On a vertical shaft, a toothed belt 15 mm wide can sink off the lower edge of its large pulley; this part must stop it. The pulley's lower toothed face is the datum: the teeth are 126.2 mm across their tips, the belt's back runs 1.7 mm outside them, and the belt's lower edge should run about 1 mm above the face. Three M4 threads, 10 mm deep, open in that face on a 110 mm circle, evenly spaced, and a 40 mm hub continues downward through the middle. The shaft turns at no more than 100 rpm, indoors, and the only load is the belt's edge rubbing lightly. Quantity: 200 a year.

Gravity pulls the belt one way only, so a single flat ring under the pulley is enough. It is laser-cut from 1.5 mm DC01 and zinc-plated. At 136 mm across, its radius of 68 mm stands 3.2 mm beyond the belt's back at 64.8 mm, so the belt cannot slip past the rim while it wanders.

The belt touches this edge, and a laser leaves it sharp, so the blank is tumbled to keep the rim from fraying the belt. Three 4.5 mm holes on the 110 mm circle match the pulley's threads. The 98 mm bore passes the hub freely and leaves 3.75 mm of metal inside the holes, ample for a part that carries almost no force.

The part in build123d (millimetres):

```python
"""Belt ring. z = 0 is its underside; its top, z = 1.5, lies against the pulley's lower toothed face."""

import math
from build123d import *

UP = (0, 0, 1)
RIGHT = (1, 0, 0)
REAR = (0, 1, 0)
ON_FACE = (Align.CENTER, Align.CENTER, Align.MIN)
CLEAR = {3: 3.4, 4: 4.5, 5: 5.5, 6: 6.6, 8: 9, 10: 11, 12: 13}
SHEET = 1.5
BELT_RING_D = 136
BELT_RING_BORE = 98
BELT_RING_CIRCLE = 110
BELT_RING_ANGLES = range(60, 360, 120)


def facing(point, way):
    """The place at a point, with its z axis along a way."""
    return Plane(origin=point, x_dir=REAR if abs(way[0]) == 1 else RIGHT, z_dir=way).location


def on_circle(d, angles, x=0, y=0):
    return [(x + d / 2 * math.cos(math.radians(a)), y + d / 2 * math.sin(math.radians(a))) for a in angles]


def at_height(places, z):
    return [(x, y, z) for x, y in places]


def bosses(places, way, d, length, mode=Mode.ADD):
    with Locations(*[facing(p, way) for p in places]):
        Cylinder(d / 2, length, align=ON_FACE, mode=mode)


def holes(places, way, d, depth):
    bosses(places, way, d, depth, Mode.SUBTRACT)


with BuildPart() as part:  # the shafts stand upright: this ring under the big pulley keeps the belt from running off
    with BuildSketch():
        Circle(BELT_RING_D / 2)
        Circle(BELT_RING_BORE / 2, mode=Mode.SUBTRACT)
    extrude(amount=SHEET)
    holes(at_height(on_circle(BELT_RING_CIRCLE, BELT_RING_ANGLES), 0), UP, CLEAR[4], SHEET)

result = part.part
```
